Sliding vanes for a small reversible air motor: five per motor, 20,000 a year.

The rotor is 23.4 mm in diameter and turns at up to 12,000 rpm. Its five radial slots are 2.1 mm wide, with floors 4.3 mm from the axis. It runs in an iron cylinder of 27 mm bore whose centre lies 1.75 mm off the rotor's axis. Flat end plates close the cylinder 47 mm apart.

Each vane follows the wall, sealing against it and against both plates, with up to 6.9 bar on one side. To start the motor, air comes through the front plate into the slot, as near as 5.2 mm to the axis, and must get underneath the vane even when it is pushed right in. Lubrication is an oil mist that sometimes runs out, and the air is damp.

Each vane slides in and out by 3.5 mm every turn, so I want it light and able to rub on iron with little oil. Phenolic laminate does both. A vane weighs about 0.8 g, and at 12,000 rpm it presses on the wall with up to 18 N. One of steel would press nearly six times as hard.

At 7.2 mm high it clears the slot's floor by 0.2 mm when pushed in, and when fully out keeps 3.7 mm in the slot at its middle and 1.5 at its ends. The air bends it with only about 6 N/mm². It is 2 mm thick in the 2.1 mm slot and 46.85 mm long, 0.15 mm short of the plates' spacing.

The outer edge is straight. The inner edge is an arc that leaves the ends only 5 mm high, which opens a way for the starting air. The outline is milled from sheet of finished thickness, then tumbled.

The part in OpenSCAD (millimetres):

```openscad
// Vane. Its straight edge lies along x; air gets under the curved one.

$fn = 96;

CYLINDER_LENGTH = 47;
VANE_T = 2;
VANE_HEIGHT = 7.2;
VANE_END = 5;
VANE_LENGTH = CYLINDER_LENGTH - 0.15;

half = VANE_LENGTH / 2;
rise = VANE_HEIGHT - VANE_END;
arc_r = (half * half + rise * rise) / (2 * rise);
arc_angle = asin(half / arc_r);  // from the middle of the arc to its end

module vane() {
    linear_extrude(height = VANE_T, center = true)
        polygon(concat(
            [[half, 0], [-half, 0]],
            [for (i = [0 : $fn])
                let (a = arc_angle * (2 * i / $fn - 1))
                [arc_r * sin(a), arc_r * (1 - cos(a)) - VANE_HEIGHT]]
        ));
}

vane();
```
